- Job: a removable corner of a small drone's body, right of the nose, that holds and aims one vision camera.
- Datum: x to the aircraft's left, y to the tail, z up from the ground, in mm.
- Below: the hull's top edge at z 42, with two M2 inserts at (-34.4, -55) and (-34.4, -67). The hull's side runs from (-50, -58) to (-46.5, -92). There the hull ends; ahead of it the gimbal's guard lies under the cheek, its top at z 41.7.
- Inboard: the canopy's edge runs straight back along x -32.4 to y -96, on to (-42.2, -54), then outward toward (-60, -62). It goes on after the cheek and may cover the screws. Outer faces must run on flush.
- Camera: 12 mm across for its front 2 mm, then 8 mm across for 6 mm; 1.5 g. Its axis passes through (-42, -86, 50), 0.3 mm under the outer skin, and points along (-0.58, -0.76, 0.29). Its lens must sit below the skin, with a wide view.
- Outdoors, dry, with light knocks.
- 150 a year.

The camera's axis is skewed in all three directions and the skin is faceted, so I sinter the cheek in PA12: neither needs a tool or a special set-up.

The shell is 1.5 mm thick and keeps a 0.3 mm seam to the canopy. A 1.2 mm floor stiffens its lower edge.

The camera drops in from outside into a 12.2 mm seat and is bonded against a shoulder. An 8.2 mm hole behind passes its body. On its axis the camera's front lies about 2.9 mm under the skin. The skin slants across it, so the upper rear edge of its rim stands about 1 mm proud and takes the knocks there, but the lens, within 4 mm of the axis, stays below. In front of the camera the opening flares to more than 15 mm, to keep its rim out of the view. Forward and down, where the skin stands highest, the rim is still about 7 mm ahead of the camera and cuts the view off about 47° from the axis, taken from the middle of the camera's front. A wide lens looks out from a point 1 to 2 mm behind that, which leaves 43° to 40°: a lens that sees up to 80° across is clear, a wider one has the rim in its picture. For 90° the rim must be bevelled on that side at 45°, out to 11.5 mm from the axis.

A 2 mm flange reaches inboard under the canopy and takes both M2 screws. They are hidden in use, and free once the canopy is off.

The part in CadQuery (millimetres):

```python
"""Right cheek."""

import math
import cadquery as cq

TENON_X = 31.5
WALL, EDGE_R, SEAM = 1.5, 3.5, 0.3
BELT_Z = 42
ROOF_R, ROOF_Y, ROOF_Z = 520, -18, 65.5
GLUE = 0.1
ROOF_WALL = 2.1
RIDGE = ((23.3, -96.4), (15, 50))  # x, y of the ridge's ends, where the roof folds down to the side
SIDE_SLOPE = 20
BROW_LOW, BROW_TOP = (-107.2, 51.7), (-103, 57.8)
FORE_SIDES = [((50, -58, 0), (46.5, -92, 0), (50, -58, 42)), ((50, -58, 0), (43, -25, 0), (50, -58, 42))]
FORE_TOP = [
    ((0, -96, 59.8), (20, -96, 59.8), (0, *BROW_TOP)),  # strip over the brow
    ((23.4, -96, 59.8), (23.4, *BROW_TOP), (32, -96, 56.4)),
    ((0, *BROW_LOW), (20, *BROW_LOW), (0, *BROW_TOP)),  # brow
    ((23.4, *BROW_LOW), (23.4, *BROW_TOP), (33, -107, 42)),  # corner of the brow
    ((32.5, -96, 56.4), (41, -81, 55), (47.5, -88, 42)),  # cheek round the camera
    ((42.4, -54, 57.5), (40, -81, 55.5), (50, -58, 47)),  # top of the cheek
    ((42.4, -54, 57.5), (26, 19, 60.4), (48.5, -45, 44)),  # flank
]
CHEEK_PLAN = [(32.4, -120), (32.4, -96), (42.2, -54), (60, -62), (60, -120)]
CHEEK_SCREWS = ((34.4, -55), (34.4, -67))
EYE_AT = (42, -86, 50)
EYE_WAY = (0.58, -0.76, 0.29)
EYE_D = 12
EYE_SUNK = 2.6
BAY_X, BAY_STEP_Y, BAY_R = 33.6, -88, 6
CLEAR = 2.4


def both(half):
    """A symmetric outline from its +x half."""
    return [*half, *((-x, y) for x, y in reversed(half))]


def block(x, y, z):
    return cq.Workplane("XY", origin=(x[0], y[0], z[0])).box(x[1] - x[0], y[1] - y[0], z[1] - z[0], centered=False)


def main_solid(part):
    """Drops the crumbs that a seam cuts off."""
    return cq.Workplane(obj=max(part.solids().vals(), key=lambda solid: solid.Volume()))


def roof_drop(y):
    return ROOF_R - math.sqrt(ROOF_R**2 - (y - ROOF_Y) ** 2)


RIDGE_ENDS = [cq.Vector(x, y, ROOF_Z - roof_drop(y)) for x, y in RIDGE]
RIDGE_NORMAL = (RIDGE_ENDS[1] - RIDGE_ENDS[0]).cross(cq.Vector(math.tan(math.radians(SIDE_SLOPE / 2)), 0, 1)).normalized()


def across_ridge(way):
    way = cq.Vector(way)
    return way - RIDGE_NORMAL * (2 * way.dot(RIDGE_NORMAL))


# planes of the roofs' arcs, crown at the origin
CENTRE_ROOF = cq.Plane(origin=(0, ROOF_Y, ROOF_Z), xDir=(0, 1, 0), normal=(1, 0, 0))
SIDE_ROOF = cq.Plane(
    origin=RIDGE_ENDS[0] + across_ridge(CENTRE_ROOF.origin - RIDGE_ENDS[0]),
    xDir=across_ridge((0, 1, 0)),
    normal=across_ridge((-1, 0, 0)),
)


def under_arc(plane, depth):
    """All that lies deeper than depth under a roof's arc, crown at the origin."""
    r, half = ROOF_R - depth, 150
    end = math.sqrt(r**2 - half**2) - ROOF_R
    return (
        cq.Workplane(plane)
        .moveTo(-half, end)
        .threePointArc((0, -depth), (half, end))
        .lineTo(half, -130)
        .lineTo(-half, -130)
        .close()
        .extrude(half, both=True)
    )


def roof(depth):
    side = under_arc(SIDE_ROOF, depth)
    return (
        block((-70, 70), (-130, 110), (0, 80))
        .intersect(under_arc(CENTRE_ROOF, depth))
        .intersect(side)
        .intersect(side.mirror("YZ"))
    )


def make_core():
    """The faceted fore lobe of the body, smaller by the radius of its edges."""
    heart = cq.Vector(0, -50, 35)
    part = block((-60, 60), (-125, 30), (BELT_Z - 6, 75)).intersect(roof(EDGE_R))
    for facet in FORE_SIDES + FORE_TOP:
        for side in (1, -1) if facet[0][0] else (1,):
            a, b, c = (cq.Vector(side * x, y, z) for x, y, z in facet)
            normal = (b - a).cross(c - a).normalized()
            normal = normal * math.copysign(1, normal.dot(a - heart))
            plane = cq.Plane(origin=a - normal * EDGE_R, normal=normal)
            part = part.cut(cq.Workplane(plane).rect(600, 600).extrude(300))
    return part.solids()


CORE = make_core()


def skin(depth=0):
    """The body above the belt line, and a little past it, less depth all round."""
    grown = CORE.shell(EDGE_R - depth).val()
    outer = max(grown.Shells(), key=lambda shell: shell.Area())
    return cq.Workplane(obj=cq.Solid.makeSolid(outer))


def bay(grow=0):
    """The gimbal's bay under the brow."""
    points = both([(BAY_X, -5), (BAY_X, 39.5), (31.3, 42.5), (23, BROW_LOW[1])])
    wire = cq.Wire.makePolygon([cq.Vector(x, z, 0) for x, z in points], close=True)
    if grow:
        wire = wire.offset2D(grow, "intersection")[0]
    profile = cq.Sketch().face(wire).vertices().fillet(BAY_R + grow)
    rear = BAY_STEP_Y + grow
    return cq.Workplane("XZ", origin=(0, rear, 0)).placeSketch(profile).extrude(rear + 130)


def make_shell():
    room = skin(WALL).intersect(roof(ROOF_WALL)).cut(bay(WALL))
    part = skin().cut(room).cut(bay())
    return main_solid(part.intersect(block((-70, 70), (-130, 110), (BELT_Z, 80))))


EYE = cq.Plane(origin=cq.Vector(EYE_AT) - cq.Vector(EYE_WAY).normalized() * EYE_SUNK, normal=EYE_WAY)


def make_left_cheek():
    inside = (
        block((30, 60), (-120, -50), (BELT_Z, BELT_Z + 1.2))
        .union(cq.Workplane(EYE).workplane(offset=-3.4).circle((EYE_D + 7) / 2).extrude(3.4 + 8))
        .intersect(skin(0.7))
        .cut(bay())
    )
    plan = (
        cq.Workplane("XY", origin=(0, 0, BELT_Z))
        .polyline(CHEEK_PLAN)
        .close()
        .offset2D(-SEAM / 2, "intersection")
        .extrude(70 - BELT_Z)
    )
    flange = (
        block((TENON_X, 42), (CHEEK_SCREWS[1][1] - 3.5, CHEEK_SCREWS[0][1] + 3), (BELT_Z, BELT_Z + 2))
        .edges("|Z")
        .fillet(2)
    )
    screws = cq.Workplane("XY", origin=(0, 0, BELT_Z)).pushPoints(CHEEK_SCREWS).circle(CLEAR / 2).extrude(3)
    r = EYE_D / 2 + GLUE
    eye = (
        cq.Workplane("XZ")
        .polyline([(0, -10), (4.1, -10), (4.1, -2), (r, -2), (r, 0.4), (r + 1.5, 2.2), (r + 1.7, 9), (0, 9)])
        .close()
        .revolve(360, (0, 0, 0), (0, 1, 0))
        .val()
        .moved(cq.Location(EYE))
    )
    part = make_shell().union(inside).intersect(plan).union(flange).cut(screws).cut(cq.Workplane(obj=eye))
    return main_solid(part)


result = make_left_cheek().mirror("YZ")
```
